- Supports the front end of an electronics tray inside a clear acrylic tube, and carries a camera.
- The tube slides on and off over it at every service. Its bore is 99 mm, with polished sealing seats of 100 mm that must not be scratched.
- Datum: the tube's axis.
- Tray: 6 mm thick, centred on the axis, with M3 threads in its front edge at x = ±30.
- Camera mount: a foot 10 mm high, held by M3 screws at x = ±12 from the front.
- Computer plugs and wires pass through above and below the tray, within 38 mm of the axis.
- A leak probe, 12 x 6 mm, is stuck on 45 mm below the axis.
- Load: half of a tray weighing about 1 kg. Dry.
- 200 a year.

Because the sealing seats slide past this disc, it is made of ABS, which is softer than the acrylic. At 98 mm across it has 0.5 mm of play all round in the bore.

The load is only about 5 N, so most of the disc can be open. Two windows inside an 80 mm circle let plugs and wires through. What remains is a 9 mm ring and a 10 mm bar across the middle. The ring is wide enough for the whole leak probe.

The bar lies in line with the tray and matches the camera mount's foot. It has clearance holes at ±30 for the tray's screws and M3 threads at ±12 for the mount, so both joints share one strip.

At 200 a year it is routed from 6 mm sheet. The window corners have a 3.5 mm radius, which suits the cutter.

CAD program (CadQuery, mm):

```python
"""Front bulkhead. Of plastic, so that it slides through the tube without scratching the seats."""

import cadquery as cq

CLEAR = {2: 2.4, 2.5: 2.9, 3: 3.4, 4: 4.5}
BULKHEAD_D = 98
FRONT_BULKHEAD_T = 6
BULKHEAD_WINDOW = 80
BULKHEAD_BAR = 10
TRAY_SCREW_X = 30
MOUNT_SCREW_X = 12

TRAY_SCREWS, MOUNT_SCREWS = ([(s * x, 0) for s in (1, -1)] for x in (TRAY_SCREW_X, MOUNT_SCREW_X))

bar = cq.Workplane("XY").rect(BULKHEAD_D, BULKHEAD_BAR).extrude(FRONT_BULKHEAD_T)
windows = (
    cq.Workplane("XY")
    .circle(BULKHEAD_WINDOW / 2)
    .extrude(FRONT_BULKHEAD_T)
    .cut(bar)
    .edges("|Z")
    .fillet(3.5)
)

bulkhead = (
    cq.Workplane("XY")
    .circle(BULKHEAD_D / 2)
    .extrude(FRONT_BULKHEAD_T)
    .cut(windows)
    .faces(">Z")
    .workplane(origin=(0, 0, FRONT_BULKHEAD_T))
    .pushPoints(TRAY_SCREWS)
    .hole(CLEAR[3])
    .faces(">Z")
    .workplane(origin=(0, 0, FRONT_BULKHEAD_T))
    .pushPoints(MOUNT_SCREWS)
    .hole(3)
)

result = bulkhead
```
